- Four of these carry the base of a mask aligner on its table top, and set the height between them.
- Upper neighbour: cast aluminium base plate. Each foot sits under a rib at least 30 mm wide, at an M10 hole threaded 16 mm deep.
- Lower neighbour: painted MDF top, 14 mm below the plate's underside. The foot only stands on it.
- Beside it: a fixed steel guard whose edge is 26 mm from the foot's axis at the nearest foot, 3 to 6 mm above the table top. The top can drift 5 mm towards it, taking the foot along, before its edge meets the plate that carries the guard.
- Load: about 160 kg stands on the four. If two diagonal feet take it all, each carries 160 × 9.81 / 2 = 785 N.
- The table is wiped clean; the room is dry.
- Quantity: 160 a year.

Everything about this foot is round, so it is turned in one piece from 303 stainless bar, which cuts freely and needs no paint that would rub off on the table.

- The disc is 14 mm high, the full distance from table to base plate.
- Its 30 mm diameter uses the whole width of the narrowest rib. It also leaves 6 mm to the guard when the top has drifted 5 mm: 26 − 5 − 15.
- On the MDF the worst load gives 785 / 707 mm² = 1.1 MPa, so the foot doesn't sink in.
- The M10 stud has 10.5 mm of thread and ends 13 mm above the shoulder, short of the hole's 16 mm, so it cannot bottom before the disc seats.
- A neck 7.7 mm across and 2.5 mm long, thinner than the thread's core, lets the shoulder come flat against the rib.

The weight goes through the shoulder; the thread only keeps the foot on when the base is lifted.

The part in OpenSCAD (millimetres):

```openscad
// Base foot.

$fn = 96;

TABLE_HEIGHT = 752;
BASE_Z = 766;

// A stepped shaft from the height start; each step is [diameter, height at which it ends].
module stepped(start, steps) {
    outside = [
        for (i = [0 : len(steps) - 1])
            for (z = [i == 0 ? start : steps[i - 1][1], steps[i][1]])
                [steps[i][0] / 2, z]
    ];
    rotate_extrude()
        polygon(concat([[0, start]], outside, [[0, steps[len(steps) - 1][1]]]));
}

stepped(TABLE_HEIGHT - BASE_Z, [[30, 0], [7.7, 2.5], [10, 13]]);
```
